A grab hangs from its crane's hook by a forged link. Two of these parts stand on the grab's lid, one on each side of the link's eye, and hold its pin.

- Pin: 70 mm, slotted for a keeper bar, 32 × 6 mm, with two 11 mm holes 60 mm apart. The bar's centre line lies 43 mm from the pin's axis.
- The link's eye is 60 mm thick. It reaches 70 mm from the pin toward the lid and 100 mm to each side, and must swing freely.
- Load: 8 t on the pair, all day, with shocks.
- Two old tyres lie on the lid round the link as a cushion. Their bore is 330 mm, and lugs and pin must stay inside it.
- The lid is flat steel plate, 32 mm thick.
- 24 a year, for damp air and wet refuse.

Each lug takes half of 8 t, 39 kN. It is laser-cut from 12.7 mm S355: a round head of 100 mm radius on a foot 200 mm wide, welded to the lid.

Beside the 70.3 mm hole, 130 mm of width remains, so the pull is 39,200 / (130 × 12.7) = 24 MPa. The pin presses with 39,200 / (70 × 12.7) = 44 MPa. Both are low, as they should be for a part that sees shocks at every lift.

The hole is 110 mm above the lid, which leaves 40 mm under the eye of an upright link, and 10 mm if the link lies flat. At 200 mm wide, the pair stands well inside the tyres.

Two M10 holes, 60 mm apart and 43 mm from the pin's centre, take the keeper on the lid's side of the pin. Every lug has them, so either can stand on the keeper's side.

The part in build123d (millimetres):

```python
"""Lifting lug, drawn about its pin's axis: y points down to the lid, and the welded edge lies at y = 110."""

import math
from collections import namedtuple
from itertools import groupby
from build123d import *

UP = Vector(0, 0, 1)
DOWN = -UP
SIDES = (-1, 1)
ON_BASE = (Align.CENTER, Align.CENTER, Align.MIN)
Section = namedtuple("Section", "type w h wall r", defaults=(0, 0, 0))
Bore = namedtuple("Bore", "at along d depth tapped blind reamed", defaults=(False, False, False))


def sin(angle):
    return math.sin(math.radians(angle))


def cos(angle):
    return math.cos(math.radians(angle))


def tan(angle):
    return math.tan(math.radians(angle))


def polar(radius, angle, about=(0, 0)):
    return Vector(*about) + Vector(radius * cos(angle), radius * sin(angle))


def bores(points, d, thick, tapped=False):
    """Holes down through a plate that lies on z = 0."""
    return [Bore((x, y, thick), DOWN, d, thick, tapped) for x, y, *_ in points]


T6 = 6.35
T13 = 12.7
T32 = 31.75
PITCH = {3: 0.5, 6: 1, 8: 1.25, 10: 1.5, 12: 1.75, 16: 2, 20: 2.5, 22: 1.5, 24: 3, 45: 4.5}
PIN_PLAY = 0.3
EYE_WIDE = 200
LUG_HIGH = 110
SHEAVE_PIN_D = 70
KEEPER_SLOT = 8
KEEPER = Section("rect", T32, T6)
KEEPER_BOLTS = 60


def keeper_offset(d):
    return d / 2 - KEEPER_SLOT + KEEPER.w / 2 + 0.3


def keeper_bores(d, centre, angle, thick):
    """The tapped holes of a keeper that lies toward angle from its pin."""
    middle = polar(keeper_offset(d), angle, centre)
    return bores([polar(s * KEEPER_BOLTS / 2, angle + 90, middle) for s in SIDES], 10, thick, True)


EYE_HOLES = keeper_bores(SHEAVE_PIN_D, (0, 0), 90, T13)


def drill(holes):
    """Threads stand at their major diameter; a blind one has three pitches of core hole under it. A blind reamed hole ends in the drill's cone."""
    for (d, depth, threaded, blind, reamed), alike in groupby(holes, lambda hole: hole[2:]):
        with Locations(*(Plane(Vector(hole.at), z_dir=hole.along) for hole in alike)):
            Cylinder(d / 2, depth, align=ON_BASE, mode=Mode.SUBTRACT)
            if threaded and blind:
                Cylinder((d - PITCH[d]) / 2, depth + 3 * PITCH[d], align=ON_BASE, mode=Mode.SUBTRACT)
            if reamed and blind:
                with Locations((0, 0, depth)):
                    Cone(d / 2, 0, d / 2 / tan(59), align=ON_BASE, mode=Mode.SUBTRACT)


reach = LUG_HIGH

with BuildPart() as part:
    with BuildSketch():
        Circle(EYE_WIDE / 2)
        Rectangle(EYE_WIDE, reach, align=(Align.CENTER, Align.MIN))
        Circle((SHEAVE_PIN_D + PIN_PLAY) / 2, mode=Mode.SUBTRACT)
    extrude(amount=T13)
    drill(EYE_HOLES)

result = part.part
```
